Ninety times a year, a toothed belt 4 mm wide has to be held fast to a bar, 6 mm high and 4.9 to 5.6 mm thick at its threads, that moves a small lift. Taking the middle of the belt on the bar's face as datum, the belt's teeth lie in grooves of the bar and its back stands 0.08 mm proud of the face; the bar has M2 threads 4.5 mm to either side, along its length. The pull is up to 34 N, the clamp must come off with a hex key when the belt is changed, and it may not stand above or below the bar, because a pinion passes close underneath.

The teeth carry the pull, so the clamp only has to keep them in their grooves. A flat plate does that by pressing on the belt's back, which stands 0.08 mm proud and is squeezed until the plate meets the bar.

It bridges 9 mm between the screws and should stay straight there, so I choose 1.5 mm steel DC01. M2 × 6 screws then reach 4.5 mm into the bar, which is at least 4.9 mm thick there.

The plate is 6 mm high, flush with the bar, and 15 mm long. That leaves 1.8 mm of metal around each 2.4 mm hole, both at the ends and at the sides. It has no bends, pockets or threads, so outline and holes are cut by laser in one go. The corners are rounded to 1 mm, and the plate is tumbled and blackened.

The part in build123d (millimetres):

```python
"""Belt clamp."""

from build123d import *

CLEARANCE = {2: 2.4, 2.5: 2.9, 3: 3.4}  # ISO 273, medium
BAR_W = 6
CLAMP_L, CLAMP_T, CLAMP_HOLES, CLAMP_CORNER = 15, 1.5, 9, 1

with BuildPart() as clamp:
    with BuildSketch():
        RectangleRounded(BAR_W, CLAMP_L, CLAMP_CORNER)
        with GridLocations(0, CLAMP_HOLES, 1, 2):
            Circle(CLEARANCE[2] / 2, mode=Mode.SUBTRACT)
    extrude(amount=CLAMP_T)

result = clamp.part
```
